- Makes the swashplate's turning ring go round with a drone's rotor hub, while leaving it free to rise, sink and tilt.
- Datum: the hub pivot, 25 mm from the mast's axis.
- At the datum: a hub lug 5.9 mm thick, ending square 3.5 mm outboard, with a fixed 3 mm steel pin, 12 mm long, lying level and square to the radius. The hub's skirt is 5 mm inboard; 2.1 mm fillets join it to the lug's sides, and run out 3.5 mm inboard of the datum.
- 23 mm further out: a hanging link 5.9 mm thick with a 3.5 mm end radius, on a parallel pin of the same size.
- Motion: up to 30° up and down as the swashplate lifts and tilts; it rocks once a turn at up to 1,100 rpm.
- Load: about 10 N sideways, at the link's ball joint on the swashplate, 32 mm below the outer pin. The link is stiff sideways, so it twists the arm too.
- No lubrication in service; showers.
- 50 a year.

Small loads and constant rocking without oil point to acetal, which runs dry on steel pins and needs no bushes. At 50 a year I mill it from plate.

Both ends are forks. A 6 mm gap round 5.9 mm lugs lets them swing, yet passes the side force on with little play. The cheeks are 3 mm thick, so the arm is 12 mm wide and the pins end flush. Spread that far apart, the cheeks resist sideways bending: 10 N × 23 mm across their 9 mm spacing puts 26 N in each, about 2 MPa beside the hole. They resist twist as well: 10 N × 32 mm puts 36 N up or down on each, which over the 7.5 mm from pin to web bends it with about 11 MPa. Acetal yields at about 65 MPa.

The gaps reach 7.5 mm past each pivot, which clears the link's 3.5 mm end and the hub's lug through the full swing. That leaves an 8 mm solid web to join the forks. The ends are rounded to 3.5 mm and stay 1.5 mm off the skirt. They reach just to where its fillets run out beside the lug, so they can't be any longer. Holes are 3.05 mm, to run on the pins.

The model, in CadQuery:

```python
"""Follower arm. The origin is the hub pivot; x runs out to the link, and z along the pins, which lie level in the drone."""

import cadquery as cq

RUN = 0.05  # the holes are so much wider than their pins
LINK_R = 48
FOLLOWER_R = 25
FOLLOWER_T = 7
FOLLOWER_W = 12
LUG_W = 6
PIVOT_D = 3

reach = LINK_R - FOLLOWER_R
arm = (
    cq.Workplane("XY")
    .center(reach / 2, 0)
    .slot2D(reach + FOLLOWER_T, FOLLOWER_T)
    .rarray(reach, 1, 2, 1)
    .circle((PIVOT_D + RUN) / 2)
    .extrude(FOLLOWER_W / 2, both=True)
)
gaps = (
    cq.Workplane("XY")
    .pushPoints([(0, 0), (reach, 0)])
    .box(2 * FOLLOWER_T + 1, 2 * FOLLOWER_T, LUG_W)
)

result = arm.cut(gaps)
```
